Under the chin of a toy robot hangs a light guard made of axles, and this piece is the middle of its lower bar. Two cross axles on one line, 4.8 mm across with arms 1.84 mm thick, come in from left and right, and their ends stop 4.2 mm from the middle; the next connectors begin 12.1 mm from the middle on both sides. Builders also want to hang things on a 4.8 mm snap pin through the middle, square to the axles, with its 5.8 mm collar and 5.2 mm lip each sunk 0.8 mm and 6.3 mm of shank between. The guard must hold by friction and come apart by hand; 100,000 a year.

Two axles on a line and a pin across them make a short tube with an eye in the middle. ABS, injection moulded, is stiff enough to grip the axles by friction.

Each arm is a 7.2 mm round tube that ends 11.9 mm from the middle, 0.2 mm short of the next connector. Its blind cross socket is 7.8 mm deep. The arm slot is 1.98 mm wide at the mouth, so the axle starts easily, and the draft closes it to about 1.82 mm at the floor. Only the axle's last part is squeezed, by 0.02 mm, which holds it and still lets a hand pull it out.

The pin hole is 4.9 mm, with a 6 mm recess at each face of the 7.8 mm thick eye. About 1.6 mm of wall stays between it and each socket's floor.

The mould parts through the tubes' axis, and a slide from each end forms the sockets.

CAD program (FreeCAD, mm):

```python
"""Connector straight."""

import math

import FreeCAD as App
import Part
from FreeCAD import Vector

M = 8
BEAM_W, BEAM_T = 7.4, 7.8
BORE = 4.9
RECESS_D, RECESS_H = 6, 0.8
SHOULDER = BEAM_T / 2 - RECESS_H  # from the middle of a hole to the face that a pin's lip catches on
CROSS_D = 4.9
SOCKET_ARM = 1.98  # width of the cross socket's arm slots at the mouth; the draft closes them until the floor end grips the axle's arms by 0.02
TUBE_D, TUBE_L = 7.2, 11.9  # the legs of an angle connector
DRAFT = 0.6
X = Vector(1, 0, 0)
Z = Vector(0, 0, 1)


def both_ways(diameter, half=BEAM_T / 2):
    """A body that is drafted to both sides of its parting."""
    r = diameter / 2
    upper = Part.makeCone(r, r - lean(half), half, Vector(0, 0, 0), Z)
    lower = Part.makeCone(r, r - lean(half), half, Vector(0, 0, 0), -Z)
    return upper.fuse(lower)


def turned(points):
    """Revolves (radius, height) about Z."""
    corners = [Vector(r, 0, z) for r, z in points]
    face = Part.Face(Part.makePolygon(corners + corners[:1]))
    return face.revolve(Vector(0, 0, 0), Z, 360)


def lean(depth):
    return depth * math.tan(math.radians(DRAFT))


def pin_hole():
    """A hole of one module along z with its recesses."""
    half = [(BORE / 2, 0), (BORE / 2 + lean(SHOULDER), SHOULDER), (RECESS_D / 2, SHOULDER), (RECESS_D / 2 + 0.02, M / 2), (0, M / 2)]
    return turned(half + [(r, -z) for r, z in half[:0:-1]])


def cross_socket():
    """A blind cross hole that opens toward +x, its mouth at the end of the leg."""
    def slot(width, height):
        w, h = width / 2, height / 2
        d = lean(BEAM_T)
        # narrow at the floor, full size at the mouth
        return Part.makeWedge(-w + d, TUBE_L - BEAM_T, -h + d, -h, -w,
                              w - d, TUBE_L, h - d, h, w)

    across = CROSS_D + 0.1
    hole = slot(across, SOCKET_ARM).fuse(slot(SOCKET_ARM, across)).removeSplitter()
    return hole.rotated(Vector(0, 0, 0), Z, -90)


def make_connector():
    """A round hole with a leg and a cross socket to each side."""
    legs = Part.makeCylinder(TUBE_D / 2, 2 * TUBE_L, Vector(-TUBE_L, 0, 0), X)
    body = both_ways(BEAM_W).fuse(legs).removeSplitter()
    body = body.cut(pin_hole())
    socket = cross_socket()
    for angle in (0, 180):
        body = body.cut(socket.rotated(Vector(0, 0, 0), Z, angle))
    return body


result = make_connector()
Part.show(result)
```
